A thumb-operated safety catch on a vacuum lifter moves straight down by 6 mm and springs back. We need the pin that guides it.

It runs in an upright brass bush with a bore of 6.5 mm, 26.2 mm long. Taking the bush's lower end as zero:

- At rest the catch's underside is at 32.2 mm. The catch is a steel plate 7.9 mm thick, with an M5 thread right through, and must seat square.
- A retaining clip to DIN 6799, size 4, bears on the bush's lower end and stops the upward stroke.

A spring round the bush pushes the catch up with 6.5 N at rest and 11.6 N when pressed. The catch's finger reaches 34 mm forward. At 27 mm it must overlap a valve sleeve by 3.1 mm in height, so it may not droop.

Wet, dusty hands; the pin must not seize. 300 a year.

Guide, groove and thread lie on one axis, so the stem is turned, from stainless 303. It cuts freely, doesn't rust, and runs well in brass.

The guide is 6.4 mm across, 0.1 mm less than the bush. Over the bush's 26.2 mm that play lets the tip of the finger, 34 mm out, move by only 0.1 × 34 / 26.2 = 0.13 mm, little against its overlap of 3.1 mm.

The guide ends in a shoulder at 32.2 mm, on which the catch seats. That leaves 6 mm above the bush, which is the stroke. The M5 thread above it is as long as the catch is thick, so nothing stands out under the thumb. A relief of 3.7 mm behind the thread lets the catch screw right down to the shoulder.

The clip's groove, 4 mm across and 0.75 mm wide, starts level with the bush's lower end. Below it 1.75 mm of the stem remains to hold the clip.

The part in build123d (millimetres):

```python
"""Catch stem. z = 0 lies 7.94 above the bush's lower end."""

from build123d import *

PLATE_8 = 7.94
G18 = 9.73
G14 = 13.16
RELIEF = {5: (3.7, 1.5), G18: (8.2, 2), 10: (7.7, 2.65), G14: (11.1, 2.65), 16: (13.7, 3.15)}  # neck and width behind an outside thread
RIGHT = (1, 0, 0)
BACK = (0, 1, 0)
UP = (0, 0, 1)
HANDLE_Z = 161
BLOCK_H = 34
BLOCK_TOP = HANDLE_Z + BLOCK_H / 2
DECK_Z = BLOCK_TOP + PLATE_8
CATCH_Z = 210.2
CATCH_HOLE, CLIP_D, CLIP_GROOVE = 6.5, 4, 0.75  # DIN 6799


def at(point, way=UP, across=None):
    """A place whose z axis points along way, and whose x axis along across."""
    return Location(Plane(origin=point, z_dir=way, x_dir=across or (BACK if way[0] else RIGHT)))


def boss(d, start, way, length, mode=Mode.ADD):
    with Locations(at(start, way)):
        Cylinder(d / 2, length, align=(Align.CENTER, Align.CENTER, Align.MIN), mode=mode)


def disc(d, z0, z1):
    boss(d, (0, 0, z0), UP, z1 - z0)


def spin(*profile, mode=Mode.ADD):
    """Revolves the corners (r, z) about z."""
    with BuildSketch(Plane.XZ) as section:
        Polygon(*profile, align=None)
    revolve(section.sketch, Axis.Z, mode=mode)


def stud(m, shoulder, tip):
    """An outside thread along z, with a relief at its shoulder and a chamfer at its tip."""
    (neck, width), way = RELIEF[m], 1 if tip > shoulder else -1
    spin((0, shoulder), (neck / 2, shoulder), (neck / 2, shoulder + way * width), (m / 2, shoulder + way * width),
         (m / 2, tip - way * (m - neck) / 2), (neck / 2, tip), (0, tip))


def groove(d, z0, z1):
    spin((d / 2, z0), (d, z0), (d, z1), (d / 2, z1), mode=Mode.SUBTRACT)


def rims(p, *ends):
    """The round edges at the lower (0) or upper (-1) end of a turned piece."""
    return [edge for end in ends for edge in p.edges().filter_by(GeomType.CIRCLE).group_by(Axis.Z)[end]]


top = CATCH_Z - DECK_Z
with BuildPart() as p:
    disc(CATCH_HOLE - 0.1, -PLATE_8 - 2.5, top)
    chamfer(rims(p, 0), 0.4)
    stud(5, top, top + PLATE_8)
    groove(CLIP_D, -PLATE_8 - CLIP_GROOVE, -PLATE_8)

result = p.part
```
